Sixty a year are needed of the line that brings oil from a pump to the metering manifold on a robot track's carriage, at 8 bar. Both ends are compression fittings for 4 mm tube, and both ride on the carriage. From the manifold's middle, at port height, with x toward the pump's side, which is on the left as one faces the rear, and y to the rear: the tube ends at x 44, y 0, leaving along x, and at x 325, y 415, 169 mm up, entering the pump from below. A drive's plate fills the space out to x 307 from y 115 to 365, and a fixed cover's edge passes at x 352. Other oil tubes cross the deck 16 mm lower. The pump's bracket begins at y 440.

The tube has to thread a 45 mm lane between the drive and the cover, with no motion between its ends. That suits rigid tube: soft copper, 4 mm outside and 3 mm inside, bent cold.

It runs straight out from the manifold to x 325, turns to the rear along the lane, and rises at y 415 into the pump. Its side is then 16 mm from the drive's plate and 25 mm from the cover's edge. It stays at port height until the rise, so it crosses the lower tubes with 12 mm of air. The rise stands 23 mm in front of the pump's bracket.

There are two square bends, both of 12 mm radius, so the bender needs one former. Each end has a long straight before the first bend, which gives the nut and olive room to slide on. About 850 mm of tube goes into each.

CAD program (CadQuery, mm):

```python
"""Feed tube, drawn from the manifold's middle at port height, with Y to the rear and Z up.

The pump's side is -X here, so the brief's x values appear as negative.
"""

import cadquery as cq

RAIL_Z = 263
BLOCK_H = 70
DECK_T = 20
BLOCK_SINK = 5
DECK_UNDER = RAIL_Z + BLOCK_H - BLOCK_SINK
DECK_Z = DECK_UNDER + DECK_T
HOLDER_T = 16
TUBE_D, TUBE_WALL, TUBE_R = 4, 0.5, 12
MANIFOLD = (100, 40, 30)
MANIFOLD_Y = 650
MANIFOLD_NUT = 8
MANIFOLD_DEPTH = 14
BANJO_H = 12
TUBE_ZS = (DECK_Z + BANJO_H / 2, DECK_Z + HOLDER_T + BANJO_H / 2)
PUMP_X, PUMP_Y, PUMP_Z = -340, 1160, 533  # its mounting face, and the underside of its lid
PUMP_OUTLET = (15, -95)
PORT_X = MANIFOLD[0] / 2 + MANIFOLD_NUT - MANIFOLD_DEPTH
FEED_X, FEED_Y = PUMP_X + PUMP_OUTLET[0], PUMP_Y + PUMP_OUTLET[1] - MANIFOLD_Y
FEED_TUBE = [(-PORT_X, 0, 0), (FEED_X, 0, 0), (FEED_X, FEED_Y, 0), (FEED_X, FEED_Y, PUMP_Z - MANIFOLD_NUT + MANIFOLD_DEPTH - TUBE_ZS[1])]

path = cq.Wire.makePolygon([cq.Vector(*p) for p in FEED_TUBE]).fillet(TUBE_R)

result = (
    cq.Workplane("ZY", origin=FEED_TUBE[0])
    .circle(TUBE_D / 2)
    .circle(TUBE_D / 2 - TUBE_WALL)
    .sweep(path)
)
```
